At the end away from the motor, a linear axis needs a cap that supports its ball screw and lets the seal strip be changed with everything still assembled. Take x from the cap's inner face outward, y from the screw's axis and z from the bed. The screw is at z 22.5 and ends at x 10.5. Its 608 bearing, 22 mm outside, sits at x 1 to 8 and must be free to shift by a few tenths with heat.

The strip is 12.7 x 1, centred at y -0.5, underside at z 41.5. A spring clip, 17.5 x 6 x 3, grips it 4 mm in from the inner face, pressed from above by an M2.5 screw at y 5.7. The profile offers M4 threads at (33.3, 31), (33.3, 6), (-24.3, 6), (-17.8, 30.5) and 3 mm dowel holes at (33, 37.5), (-19.6, 3.4). A buffer with a 3.3 mm soft stem goes at (-13.5, 47.5). The cap mustn't touch the bed. The bearing takes no thrust and only about 15 N sideways. Yearly need: 3,000.

Only a light radial load arrives here, so the cap can be plain: 16 mm thick, sawn from 6061-T6 flat bar, milled and anodised. Its inner face, bearing seat and dowel holes are cut in one set-up, because together they decide whether the screw lies true.

The seat is 22 mm across and 11.5 mm deep. That leaves 3.5 mm behind the bearing and 1 mm behind the screw's end, so the outer ring can slide as the parts warm up. A 4.5 mm wall closes the seat from outside.

For the strip there is a window in the inner face, 7 mm deep, which holds the clip. From its back an inlet, 15.5 x 2, runs through to the outer face with a chamfered mouth. A new strip goes in there, through the open clip and on into the profile. The gap left beside the strip is the price of that.

Four M4 screws with sunk heads clamp the cap and two dowels locate it. Its underside is 0.3 mm above the bed.

The model, in CadQuery:

```python
"""Far cap."""

import math
import cadquery as cq

AXIS_Z = 22.5  # the screw above the base
BREAK = 0.3  # chamfer on edges and at the mouths of holes
LEAD_IN = 0.5  # chamfer on seats, bosses and shaft ends
CLEAR = {1.6: 1.8, 3: 3.4, 4: 4.5}
COUNTERBORE = {1.6: 3.2, 3: 6, 4: 8}
DRILL_POINT = 140
CAP_Y0, CAP_Y1, CAP_H = -30, 39, 50.5
CAP_Z0 = 0.3  # the caps stand clear of the machine's bed, so that the axis rests on its profile
CAP_SHOULDER_Y, CAP_SHOULDER_R, CAP_EDGE_R = -17, 25, 0.8
FAR_CAP_T = 16
CAP_SCREWS = [(33.3, 31), (33.3, 6), (-24.3, 6), (-17.8, 30.5)]  # y, z
CAP_M, CAP_SINK = 4, 6.8  # the heads lie 2.8 under the outer face
CAP_DOWELS = [(33, 37.5), (-19.6, 3.4)]
CAP_DOWEL_D = 3
CAP_DOWEL_IN = 6
BUFFER_AT = (-13.5, 47.5)
BUFFER_HOLE = 3
BUFFER_HOLE_DEEP = 5
CLAMP_M = 2.5
CLAMP_Y = 5.7
CLAMP_IN = 4
WINDOW_Y0, WINDOW_Y1, WINDOW_H, WINDOW_DEEP = -8.6, 11.5, 3, 7  # takes the band's end and its clip
INLET_W, INLET_H = 15.5, 2  # through the far cap: the band is threaded here into the closed axis
PROFILE_H = 44
BAND_Y = -0.5
GROOVE_DEEP = 2.5
BEARING_D = 22
FLOATING_DEEP = 11.5
BAND_Z0 = PROFILE_H - GROOVE_DEEP
CLIP_T = 0.3
CLIP_BITE = 0.1
WINDOW_Z0 = BAND_Z0 + CLIP_BITE - CLIP_T


def drop(radius, run):
    """How far a rounded shoulder falls over that run."""
    return radius - math.sqrt(radius**2 - run**2)


def face_at(point, normal):
    """A place on a face, with z pointing out of the metal."""
    return cq.Location(cq.Plane(origin=point, xDir=(0, 1, 0), normal=normal))


def bore(d, depth, mouth=0.0, point=0):
    """The room of a hole that goes down from z = 0, with a chamfer at its mouth and a drill's point of that angle."""
    tip = d / 2 / math.tan(math.radians(point / 2)) if point else 0
    rim = [(d / 2 + mouth, 0), (d / 2, -mouth)] if mouth else [(d / 2, 0)]
    return (
        cq.Workplane("XZ")
        .polyline([(0, 0), *rim, (d / 2, -depth), (0, -depth - tip)])
        .close()
        .revolve(360, (0, 0, 0), (0, 1, 0))
    )


def cut_holes(part, places, *rooms):
    """Takes these rooms out of the part, at each place."""
    for room in rooms:
        for place in places:
            part = part.cut(cq.Workplane(obj=room.val().moved(place)))
    return part


inward, outward = (-1, 0, 0), (1, 0, 0)
side_top = CAP_H - drop(CAP_SHOULDER_R, CAP_SHOULDER_Y - CAP_Y0)

cap = (
    cq.Workplane("YZ")
    .moveTo(CAP_Y0, side_top)
    .lineTo(CAP_Y0, CAP_Z0)
    .lineTo(CAP_Y1, CAP_Z0)
    .lineTo(CAP_Y1, CAP_H)
    .lineTo(CAP_SHOULDER_Y, CAP_H)
    .tangentArcPoint((CAP_Y0, side_top), relative=False)
    .close()
    .extrude(FAR_CAP_T)
    .edges("|X and (<Y or >Y)")
    .fillet(CAP_EDGE_R)
    .faces(">X")
    .edges()
    .chamfer(BREAK)
)

cap = cut_holes(
    cap,
    [face_at((FAR_CAP_T, *at), outward) for at in CAP_SCREWS],
    bore(COUNTERBORE[CAP_M], CAP_SINK, BREAK),
    bore(CLEAR[CAP_M], FAR_CAP_T),
)
cap = cut_holes(
    cap,
    [face_at((0, *at), inward) for at in CAP_DOWELS],
    bore(CAP_DOWEL_D, CAP_DOWEL_IN + 1, BREAK, DRILL_POINT),
)
cap = cut_holes(cap, [face_at((0, *BUFFER_AT), inward)], bore(BUFFER_HOLE, BUFFER_HOLE_DEEP, BREAK, DRILL_POINT))

# window for the band
window = (
    cq.Workplane("YZ", origin=(0, (WINDOW_Y0 + WINDOW_Y1) / 2, WINDOW_Z0 + WINDOW_H / 2))
    .slot2D(WINDOW_Y1 - WINDOW_Y0, WINDOW_H)
    .extrude(WINDOW_DEEP)
)
cap = cap.cut(window)
cap = cut_holes(cap, [cq.Location((CLAMP_IN, CLAMP_Y, CAP_H))], bore(CLAMP_M, CAP_H - WINDOW_Z0 - 1))

cap = cut_holes(cap, [face_at((0, 0, AXIS_Z), inward)], bore(BEARING_D, FLOATING_DEEP, LEAD_IN))

inlet = (
    cq.Workplane("YZ", origin=(FAR_CAP_T, BAND_Y, BAND_Z0 + INLET_H / 2))
    .slot2D(INLET_W, INLET_H)
    .extrude(WINDOW_DEEP - FAR_CAP_T)
)
inlet_mouth = cq.selectors.BoxSelector(
    (FAR_CAP_T - 0.1, BAND_Y - INLET_W / 2 - 0.1, BAND_Z0 - 0.1),
    (FAR_CAP_T + 0.1, BAND_Y + INLET_W / 2 + 0.1, BAND_Z0 + INLET_H + 0.1),
)
cap = cap.cut(inlet).edges(inlet_mouth).chamfer(LEAD_IN)

result = cap
```
